Design the roof over the battery bay of a small quadcopter. It also serves as an outside seat for a second choice of battery, up to 34 mm wide and 180 g, held by a strap up to 11 mm wide. Landings reach 3 g.

The roof sits between two upright walls, each 1.5 mm thick, which are drawn together by screwed rods 41.5 mm long. Each wall has three slots of 9.1 × 1.55 mm in line, their ends fully rounded. Taking the middle slot as datum, the others are 28 mm ahead and 28 mm behind. No screw may enter the roof's edges, and it must not rattle. Weight counts on every piece of this aircraft. Plan for 2,000 a year.

A battery of 180 g at 3 g presses with 5.3 N. Taken as a point load at mid-span, that bends the deck with 5.3 × 41.6 / 4 = 55 N mm, under 5 MPa even across the vents. So the 1.5 mm thickness that the slots ask for is ample, and I can cut a good deal away.

It is phenolic laminate, drilled and routed in one set-up. The width is 41.6 mm, so the 41.5 mm rods clamp it between the walls and it can't rattle. Three 8 mm tabs a side hold it in place. They have relieved roots and 0.3 mm lead-ins, and end 0.2 mm inside the walls' outer faces.

The deck is 72 mm long, which leaves 4 mm beyond the end tabs. Six pairs of vents, shorter toward the ends, and two 9.5 mm holes take out weight. Two 12 × 3 mm slots, 25 mm behind the datum, take the strap. There are also two 2.2 mm holes near the front.

The part in FreeCAD (millimetres):

```python
"""Rear deck. The middle tabs, whose slots are the datum, are at y = 27.5; +y points to the rear, and z = 0 is the underside."""

import FreeCAD as App
import Part
from FreeCAD import Vector

SHEET = 1.5
LEAD_IN = 0.3
STRAP_SLOT = (12, 3)
INSIDE = 41.5
OUTSIDE = INSIDE + 2 * SHEET
PINCH = 0.1  # the deck is this much wider than the rods are long, so the rods' screws clamp it
DECK_WIDE = INSIDE + PINCH
TAB, TAB_RELIEF = 8, 0.8
SET_BACK = 0.2  # the tabs end this far inside the walls' outer faces
VENT_ROWS = ((7, 14), (16.5, 23.5), (25.5, 31))
VENT_INNER, VENT_OUTER, VENT_SLANT, VENT_LEAST, VENT_R = 2.6, 19.6, 0.5, 2.5, 1.2
REAR_Y, REAR_LONG, REAR_TABS = 27.5, 72, (-0.5, 27.5, 55.5)
REAR_HOLE, REAR_HOLE_X = 9.5, 9.2
REAR_STRAP_AT, REAR_PIN_AT = (16.5, 52.5), (16.5, 7.5)
SMALL_HOLE = 2.2


def both_sides(x, y):
    return (x, y), (-x, y)


def plate(edges):
    """A plate of the sheet's thickness inside a closed outline."""
    wire = Part.Wire(Part.sortEdges(edges)[0])
    return Part.Face(wire).extrude(Vector(0, 0, SHEET))


def rounded(corners, radius):
    """A plate on a polygon of (x, y) corners, all rounded to one radius."""
    points = [Vector(x, y, 0) for x, y in corners]
    solid = plate(Part.makePolygon(points + points[:1]).Edges)
    upright = [e for e in solid.Edges if e.BoundBox.ZLength > SHEET / 2]
    return solid.makeFillet(radius, upright)


def with_mirror(shapes):
    return shapes + [s.mirror(Vector(0, 0, 0), Vector(1, 0, 0)) for s in shapes]


def deck_blank(front, rear, tabs):
    """A plate between the side plates, with tabs that reach into them; each tab has a relief at its root and a lead-in at its tip."""
    root, tip = DECK_WIDE / 2, OUTSIDE / 2 - SET_BACK
    edges = [Part.makeLine(Vector(-root, y, 0), Vector(root, y, 0)) for y in (front, rear)]
    for side in (-1, 1):

        def relief(y):
            return Part.Arc(
                Vector(side * root, y - TAB_RELIEF, 0),
                Vector(side * (root - TAB_RELIEF), y, 0),
                Vector(side * root, y + TAB_RELIEF, 0),
            ).toShape()

        start = front
        for y in tabs:
            low, high = y - TAB / 2, y + TAB / 2
            edges.append(Part.makeLine(Vector(side * root, start, 0), Vector(side * root, low - 2 * TAB_RELIEF, 0)))
            edges.append(relief(low - TAB_RELIEF))
            edges += Part.makePolygon([Vector(side * px, py, 0) for px, py in (
                (root, low),
                (tip - LEAD_IN, low),
                (tip, low + LEAD_IN),
                (tip, high - LEAD_IN),
                (tip - LEAD_IN, high),
                (root, high),
            )]).Edges
            edges.append(relief(high + TAB_RELIEF))
            start = high + 2 * TAB_RELIEF
        edges.append(Part.makeLine(Vector(side * root, start, 0), Vector(side * root, rear, 0)))
    return plate(edges)


def vents(base, way):
    """Three pairs of vents that shorten from the base line toward +y or -y."""
    edge = lambda y: max(VENT_OUTER - VENT_SLANT * y, VENT_INNER + VENT_LEAST)
    rows = [
        rounded([(x, base + way * y) for x, y in ((VENT_INNER, near), (edge(near), near), (edge(far), far), (VENT_INNER, far))], VENT_R)
        for near, far in VENT_ROWS
    ]
    return with_mirror(rows)


def strap_slot(x, y):
    """A slot with round ends, long in y."""
    long, wide = STRAP_SLOT
    r = wide / 2
    h = long / 2 - r
    return plate([
        Part.makeLine(Vector(x + r, y - h, 0), Vector(x + r, y + h, 0)),
        Part.Arc(Vector(x + r, y + h, 0), Vector(x, y + h + r, 0), Vector(x - r, y + h, 0)).toShape(),
        Part.makeLine(Vector(x - r, y + h, 0), Vector(x - r, y - h, 0)),
        Part.Arc(Vector(x - r, y - h, 0), Vector(x, y - h - r, 0), Vector(x + r, y - h, 0)).toShape(),
    ])


blank = deck_blank(REAR_Y - REAR_LONG / 2, REAR_Y + REAR_LONG / 2, REAR_TABS)
holes = vents(REAR_Y, -1) + vents(REAR_Y, 1)
holes += [strap_slot(x, y) for x, y in both_sides(*REAR_STRAP_AT)]
holes += [Part.makeCylinder(REAR_HOLE / 2, SHEET, Vector(x, y, 0)) for x, y in both_sides(REAR_HOLE_X, REAR_Y)]
holes += [Part.makeCylinder(SMALL_HOLE / 2, SHEET, Vector(x, y, 0)) for x, y in both_sides(*REAR_PIN_AT)]

result = blank.cut(holes)
Part.show(result)
```
